- Closes the motor end of a small servo and carries the passive pivot of a robot bracket.
- Datum: output axis at the seam, z 0, upward positive; x toward the lead.
- Case section above: 40.8 × 20.1 mm outside, x −30.6 to 10.2, and 38.4 × 17.7 inside.
- Four 2 mm thread-forming screws come from above at x 7.7 and −28.1, y ±7.5, with tips at z −5.5.
- Motor, Ø17, at x −20.02: back at z −6.35, Ø6 nose to −7.35, tags to −8.35.
- Circuit board's lower face at z 2, to be held up against ledges in the case section above.
- Lead grommet: neck 5.6 × 2.8, centre z −2.4, at x 10.2. A tongue on the case section above, 5.4 mm wide, reaches down to z −1.3 and pinches the neck by 0.3 mm.
- The bracket's face lies at most 15 mm from the seam; the pivot may reach through it. 2 mm tapping screws hold the bracket at x −28.1, −13.1 and 7.7, y ±7.5.
- Idler disc on the output axis: 6 mm bore, 3 mm tapping screw, up to 27 N sideways.
- 30,000 a year.

The pivot is the demanding feature. Moulding it with the cover in PA6-GF30 saves a shaft and its fastening.

- The boss is 6 mm across and 6 mm high, on two low shoulders. With 27 N at its tip, 4.4 mm above the upper shoulder, bending is about 6 MPa round the 2.5 mm pilot.
- The wide shoulder is cored from inside, so it doesn't become a thick lump.
- The outer face lies 11 mm from the seam, which leaves 1.25 mm under the motor's tags and a 1.4 mm floor. A ring stops 0.2 mm short of the motor's back and supports it if its glue lets go.
- Screw bosses have 1.7 mm pilots, 6.1 mm deep, so the tips keep 0.6 mm of room.
- Ribs reach past the seam to hold the board. With tabs at both ends, they also centre the cover.
- The grommet's notch is open at the seam, so the grommet drops in.

The model, in CadQuery:

```python
"""Bottom cover. Z 0 lies 17 mm above the brief's datum, so the seam is at z -17 here."""

import math
import cadquery as cq

LENGTH, WIDTH, CORNER_R = 40.8, 20.1, 1.5
TOP_H, MIDDLE_H, BOTTOM_H = 12.5, 17, 11
LEAD_END = 10.2
FAR_END = LEAD_END - LENGTH
MOUTH, BACK = -MIDDLE_H, -MIDDLE_H - BOTTOM_H
SEAM_CHAMFER, TOP_EDGE_R, BACK_EDGE_R = 0.1, 0.3, 1.1
DRAFT = 0.5
BACK_DRAFT = 1
WALL, FACE_WALL, RIB, SKIN = 1.2, 1.4, 1.0, 0.85
FLOOR = BACK + FACE_WALL
INNER_R = 0.6
FLOOR_R = 0.35
PLAY, LEAD_IN, CHAMFER, EDGE = 0.05, 0.3, 0.2, 0.1
ROOM = 0.2  # wherever the scatter of two mouldings adds up
COLLAR_DRAFT = 3
DIMPLE_D = 2.4
DIMPLE_DEPTH = 0.3
PIP_D = 1
BACK_DIMPLE_X = -10
IDLER_D, IDLER_H, IDLER_R = 6, 6, 0.4
IDLER_STEPS = [(12, 1.0), (7.6, 1.6)]  # shoulders under the idler disc, across and high
IDLER_PILOT, IDLER_PILOT_DEPTH = 2.5, 6.5  # for the disc's 3 mm tapping screw
SCREW_EDGE, SCREW_Y = 2.5, 7.5
SCREW_X = (LEAD_END - SCREW_EDGE, FAR_END + SCREW_EDGE)
SCREWS = [(x, side * SCREW_Y) for x in SCREW_X for side in (1, -1)]
SCREW_L = 33
POCKET_DEPTH = 2
SCREW_SEAT = TOP_H - POCKET_DEPTH
BOSS_D = 4.2
PILOT_D = 1.7
PILOT_DEPTH, PILOT_BOSS_D, TIP_ROOM = 4, 3.5, 0.6
BACK_PILOTS = [(SCREW_X[1] + 2 * SCREW_Y, side * SCREW_Y) for side in (1, -1)]  # a 15 x 15 square with the far corners
CENTRES = [9.45, 8.75, 10.57]  # of the shifted teeth: stage 1, stages 2 and 3, stage 4
CENTRE_X = -CENTRES[2]
MOTOR_X = CENTRE_X - CENTRES[0]
END_PLAY = 0.15
CENTRE_PIN_L = 14
SOCKET_TOP = TOP_H - SKIN
PIN_TOP = SOCKET_TOP - END_PLAY
CENTRE_PIN_Z = PIN_TOP - CENTRE_PIN_L
MOTOR_L = 20
MOTOR_Z = CENTRE_PIN_Z - SKIN
MOTOR_RING_D = (6.8, 8.6)
BOARD_Z = -15
LEDGE_X, LEDGE_Y = (-7.5, 3.6), 7.7
TAB_Y, TAB_H = 4.2, 1.2
GROMMET_Z = MOUTH - 2.4
GROMMET_NECK = (5.6, 2.8)


def turned(points, sweep=360):
    """A turned piece, from the (diameter, height) points of half its section."""
    return (
        cq.Workplane("XZ")
        .polyline([(d / 2, z) for d, z in points])
        .close()
        .revolve(sweep, (0, 0, 0), (0, 1, 0))
    )


def narrowed(w, root, end, angle):
    """What is left at height end of a width w at height root."""
    return w - 2 * abs(end - root) * math.tan(math.radians(angle))


def peg(d, root, end, angle=DRAFT, sweep=360):
    """A round boss or core pin, d across at its root."""
    return turned([(0, root), (d, root), (narrowed(d, root, end, angle), end), (0, end)], sweep)


def bar(plane, w, length, root, end, angle=DRAFT):
    """A straight bar with a drafted section, w wide at its root, centred on the plane."""
    tip = narrowed(w, root, end, angle)
    return (
        cq.Workplane(plane)
        .workplane(offset=-length / 2)
        .polyline([(-w / 2, root), (w / 2, root), (tip / 2, end), (-tip / 2, end)])
        .close()
        .extrude(length)
    )


def block(x, y, w, h, root, end):
    """A rectangular block, w by h at its root, drafted on all four sides."""
    return bar("XZ", w, 2 * h, root, end).intersect(bar("YZ", h, 2 * w, root, end)).translate((x, y, 0))


def case(root, end, inset=0.0, r=CORNER_R, angle=DRAFT):
    """The case seen along the output, inset from its widest size and drafted from root to end."""
    length, width = LENGTH - 2 * inset, WIDTH - 2 * inset
    body = bar("XZ", length, width - 2 * r, root, end, angle)
    body = body.union(bar("YZ", width, length - 2 * r, root, end, angle))
    for turn, sx, sy in [(0, 1, 1), (90, -1, 1), (180, -1, -1), (270, 1, -1)]:
        corner = peg(2 * r, root, end, angle, 90).rotate((0, 0, 0), (0, 0, 1), turn)
        body = body.union(corner.translate((sx * (length / 2 - r), sy * (width / 2 - r), 0)))
    return body.translate((LEAD_END - LENGTH / 2, 0, 0))


def socket(d, mouth, end, lead=LEAD_IN):
    """A straight hole with a lead-in at its mouth."""
    return turned([(0, mouth), (d + 2 * lead, mouth), (d, mouth + math.copysign(lead, end - mouth)), (d, end), (0, end)])


def tied_boss(x, y, d, reach, root, end, angle=DRAFT):
    """A boss that runs into the nearest wall."""
    nose = peg(d, root, end, angle, 180).rotate((0, 0, 0), (0, 0, 1), 180 if y > 0 else 0)
    tie = bar("XZ", d, reach, root, end, angle).translate((0, math.copysign(reach / 2, y), 0))
    return tie.union(nose).translate((x, y, 0))


def pilot(face, end):
    """A blind hole for a bracket's screw, with its mouth broken."""
    mouth = peg(PILOT_D + 2 * EDGE, face, face + math.copysign(2 * EDGE, end - face), 45)
    return peg(PILOT_D, face, end).union(mouth)


def dimple(face, floor):
    """A shallow mark with a pip at its middle."""
    pip = peg(PIP_D, floor, face + math.copysign(EDGE, floor - face), 30)
    return peg(DIMPLE_D, face, floor, 30).cut(pip)


def grommet_notch():
    return block(LEAD_END - WALL / 2, 0, 3 * WALL, GROMMET_NECK[0] + PLAY, MOUTH, GROMMET_Z - GROMMET_NECK[1] / 2)


inner = WALL + 2 * PLAY
thread_end = SCREW_SEAT - SCREW_L - TIP_ROOM

room = case(MOUTH, FLOOR, inner, INNER_R)
room = room.faces("<Z").edges().fillet(FLOOR_R)
for x, y in SCREWS:
    room = room.cut(peg(BOSS_D, FLOOR, MOUTH).translate((x, y, 0)))
# Bosses for the bracket screws; their caps taper to clear the motor
for x, y in BACK_PILOTS:
    room = room.cut(tied_boss(x, y, PILOT_BOSS_D, SCREW_EDGE, FLOOR, BACK + PILOT_DEPTH))
    room = room.cut(tied_boss(x, y, PILOT_BOSS_D - ROOM, SCREW_EDGE, BACK + PILOT_DEPTH, BACK + PILOT_DEPTH + SKIN, 30))
# A ring backs the motor up
room = room.cut(peg(MOTOR_RING_D[1], FLOOR, MOTOR_Z - MOTOR_L - ROOM).translate((MOTOR_X, 0, 0)))
room = room.union(peg(MOTOR_RING_D[0], MOTOR_Z - MOTOR_L - ROOM, FLOOR).translate((MOTOR_X, 0, 0)))
# The shoulder is cored from inside, round the end of the idler's pilot
room = room.union(peg(IDLER_STEPS[0][0] - 2 * FACE_WALL, FLOOR, FLOOR - IDLER_STEPS[0][1], 15))
room = room.cut(peg(IDLER_PILOT + 2 * WALL, FLOOR - IDLER_STEPS[0][1], FLOOR, 15))

cover = case(MOUTH, BACK, angle=BACK_DRAFT)
cover = cover.faces(">Z").edges().chamfer(SEAM_CHAMFER)
cover = cover.faces("<Z").edges().fillet(BACK_EDGE_R)
# Idler boss on its two shoulders
for d, high in IDLER_STEPS:
    cover = cover.union(peg(d, BACK, BACK - high, COLLAR_DRAFT))
cover = cover.union(peg(IDLER_D, BACK, BACK - IDLER_H))
cover = cover.faces("<Z").edges().fillet(IDLER_R)
shoulder = cover.faces("|Z").faces(">Z[1]").edges(cq.selectors.RadiusNthSelector(0))
collar = cover.faces("|Z").faces(">Z[2]").edges(cq.selectors.RadiusNthSelector(-1))
cover = cover.newObject(shoulder.vals() + collar.vals()).fillet(TOP_EDGE_R)
cover = cover.cut(room)
# Ribs hold the board up and, with the tabs at both ends, centre the cover in the middle case
reach = WIDTH / 2 - WALL - LEDGE_Y
ribs = [(x, side * (LEDGE_Y + reach / 2)) for x in LEDGE_X for side in (1, -1)]
for x, y in ribs:
    rib = block(x, y, WALL, reach, FLOOR, BOARD_Z - ROOM)
    cover = cover.union(rib.faces(">Z").edges("|X").chamfer(CHAMFER))
tabs = [(x, side * TAB_Y) for x in (LEAD_END - WALL - RIB / 2, FAR_END + WALL + RIB / 2) for side in (1, -1)]
for x, y in tabs:
    tab = block(x, y, RIB, WALL, FLOOR, MOUTH + TAB_H)
    cover = cover.union(tab.faces(">Z").edges("|Y").chamfer(CHAMFER))
for x, y in SCREWS:
    cover = cover.cut(socket(PILOT_D, MOUTH, thread_end).translate((x, y, 0)))
for x, y in SCREWS + BACK_PILOTS:
    cover = cover.cut(pilot(BACK, BACK + PILOT_DEPTH).translate((x, y, 0)))
cover = cover.cut(dimple(BACK, BACK + DIMPLE_DEPTH).translate((BACK_DIMPLE_X, 0, 0)))
cover = cover.cut(socket(IDLER_PILOT, BACK - IDLER_H, BACK - IDLER_H + IDLER_PILOT_DEPTH))
cover = cover.cut(grommet_notch())

result = cover
```
